On each side of a robot's frame five electrical modules must stand in a row and come out together for service, upwards, after two screws are undone. A module is up to 40 wide, 110 high and, with its handle, 99 deep, with ears for M4 screws 124 apart, and the five weigh 2.2 kg and give off heat. From the floor plate's top face and the row's middle, the upright steel rail behind has M6 threads 152 up and 67.5 to each side, the floor has slots of 20.6 x 6.6 mm against the rail at 40 to each side, a weld runs along the rail's foot between them, and cables cross above 168, in a notch of the rail whose plastic edge trim reaches down to 163 and stands 1.5 proud of the rail's face. Make 600 a year.

Lifting out five modules at once calls for one stiff plate that carries them all. I cut it from 6 mm 6061-T6, 240 x 154. The aluminium spreads the modules' heat, is light to lift, and is thick enough to be tapped M4, so no nuts are needed behind it.

Two tabs, 20 wide, drop 5 mm into the floor's slots and hold the foot against the rail. Two M6 screws near the top carry the weight. That way nobody has to reach down behind the modules with a key.

The plate's lower edge stays 8 mm above the floor, clear of the weld, and its upper edge is at 162, 1 mm below the notch's trim and 6 below the cables. To lift the plate out, tip its top 2 mm off the rail first, or it catches the trim. Modules stand at a pitch of 45, which leaves 5 mm of air between the widest. Five pairs of threads serve either set of modules, so both sides use the same piece.

CAD program (FreeCAD, mm):

```python
"""Electrics panel.

Drawn flat: y is up and z points away from the rail. The origin is the middle of the face that lies on the rail,
85 above the floor plate's top face. FLOOR, BAY_Z and UNIT_Z are heights above the ground.
"""

import FreeCAD as App
import Part
from FreeCAD import Vector

CLEARANCE = 28
SIDES = (-1, 1)
FRAME_T = 6
FLOOR = CLEARANCE + FRAME_T
TAB_H = 5
BAY_Z = 119
BAY_L = 240
BAY_H = 154
BAY_T = 6
BAY_TABS = (-40, 40)
BAY_TAB_L = 20
BAY_SCREWS = [(s * 67.5, 67) for s in SIDES]
UNIT_H = 110
UNIT_EAR = 7
UNIT_Z = 113
UNIT_X = [45 * k for k in range(-2, 3)]
UNIT_HOLES = [s * (UNIT_H / 2 + UNIT_EAR) for s in SIDES]
CLEAR = {3: 3.4, 4: 4.5, 5: 5.5, 6: 6.6, 8: 9, 10: 11}  # clearance holes


def holes(points, d):
    """Cylinders for round holes through the plate."""
    return [Part.makeCylinder(d / 2, BAY_T + 2, Vector(x, y, -1)) for x, y in points]


def window(x0, x1, y0, y1, r):
    """A plate between two corners, with rounded corners."""
    box = Part.makeBox(x1 - x0, y1 - y0, BAY_T, Vector(x0, y0, 0))
    return box.makeFillet(r, [e for e in box.Edges if e.BoundBox.ZLength > BAY_T / 2])


def unit_holes(places):
    return [(x, UNIT_Z + z - BAY_Z) for x in places for z in UNIT_HOLES]


length = BAY_L
units = UNIT_X
screws = BAY_SCREWS

plate = window(-length / 2, length / 2, -BAY_H / 2, BAY_H / 2, 6)
tabs = [window(at - BAY_TAB_L / 2, at + BAY_TAB_L / 2, FLOOR - TAB_H - BAY_Z, 0, 2) for at in BAY_TABS]
plate = plate.multiFuse(tabs).removeSplitter()
plate = plate.cut(holes(screws, CLEAR[6]) + holes(unit_holes(units), 4))

result = plate
Part.show(result)
```
